Between a motor's rear shield and the flange of its blower there must be a closed passage for 115 m³/h of air at about 120 Pa. Take the shield's rear face and the motor axis as datum.

An encoder cover stands on that face in the middle: 86 mm across and 52 mm high, with a 118 mm flange at its foot. Air enters the shield in a band from 63 to 75 mm off the axis on all four sides, through openings of 2800 mm² in all.

The motor frame is 156 mm square with a notch along each corner, and the duct should continue its outline. The blower's flange is an octagon 160 mm across. Four M5 screws run from it into the shield at (±40, ±52), and clamp whatever lies between. Splashes and dust; 400 a year.

One section along the whole length suits an extrusion: 6063-T6, sawn, with its ends faced to seal against both neighbours. At 55 mm it clears the encoder cover by 3 mm.

The outside is the frame's notched square, 156 across. The wall is 3 mm, which leaves the shield's air band open out to 75 mm. Round the encoder cover, more than 13,000 mm² stays free, over four times the shield's openings, so the duct hardly slows the air.

The clamping screws pass through four round ports, 11 outside and 6 inside, tied to the corner walls by short ribs. They carry the clamping force straight through, so the thin walls don't have to. Each port stands √(40² + 52²) − 5.5 = 60.1 mm from the axis, just clear of the cover's flange at 59. The walls are thicker at the corners, behind the two shallow grooves in each face.

The model, in CadQuery:

```python
"""Air duct."""

import math
import cadquery as cq

CLEAR = {3: 3.4, 4: 4.5, 5: 5.5, 6: 6.6, 8: 9}
FRAME = 156
NOTCH_AT, NOTCH_FLAT = 52.5, 61
EDGE_GROOVE = (49.2, 2, 3)
DUCT_L, DUCT_WALL = 55, 3
DUCT_SCREW = (40, 52)
DUCT_PORT_D = 11


def corners(x, y=None):
    return [(a * x, b * (y or x)) for a, b in ((1, 1), (-1, 1), (-1, -1), (1, -1))]


def notched_square(inset=0.0):
    """The outline that frame and duct share: a square with a notch along each corner."""
    side, at, flat = FRAME / 2 - inset, NOTCH_AT - inset, NOTCH_FLAT - inset * (math.sqrt(2) - 1)
    quarter = [(side, at), (flat, at), (at, flat), (at, side)]
    return [(x * c - y * s, x * s + y * c) for c, s in ((1, 0), (0, 1), (-1, 0), (0, -1)) for x, y in quarter]


def notched_block(inset=0.0):
    return cq.Workplane("XY").polyline(notched_square(inset)).close().extrude(DUCT_L).edges("|Z").fillet(0.8)


duct = notched_block().cut(notched_block(DUCT_WALL))

# screw ports, and stiffer edges under the grooves
x, y = DUCT_SCREW
wall_x, wall_y = NOTCH_AT - 1, NOTCH_FLAT - 2.5
rib_length = math.hypot(wall_x - x, wall_y - y) + DUCT_WALL + 1
rib_angle = math.degrees(math.atan2(wall_y - y, wall_x - x))
for a, b in corners(1):
    rib = (
        cq.Workplane("XY")
        .center(a * (x + wall_x) / 2, b * (y + wall_y) / 2)
        .slot2D(rib_length, DUCT_WALL + 1, a * b * rib_angle)
        .extrude(DUCT_L)
    )
    duct = duct.union(rib)

deep, wide = (FRAME / 2 - 6, FRAME / 2 - 1), (NOTCH_AT - 7, NOTCH_AT - 1)
for across, up in ((deep, wide), (wide, deep)):
    pads = (
        cq.Workplane("XY")
        .pushPoints(corners(sum(across) / 2, sum(up) / 2))
        .rect(across[1] - across[0], up[1] - up[0])
        .extrude(DUCT_L)
        .edges("|Z")
        .fillet(1)
    )
    duct = duct.union(pads)

ports = cq.Workplane("XY").pushPoints(corners(x, y)).circle(DUCT_PORT_D / 2).extrude(DUCT_L)
bores = cq.Workplane("XY").pushPoints(corners(x, y)).circle(CLEAR[5] / 2 + 0.25).extrude(DUCT_L)
duct = duct.union(ports).cut(bores)

# Grooves into the four sides, either side of their middles, each with a round root
at, width, depth = EDGE_GROOVE
for places, angle in ((corners(FRAME / 2, at), 0), (corners(at, FRAME / 2), 90)):
    grooves = cq.Workplane("XY").pushPoints(places).slot2D(2 * depth, width, angle).extrude(DUCT_L)
    duct = duct.cut(grooves)

result = duct
```
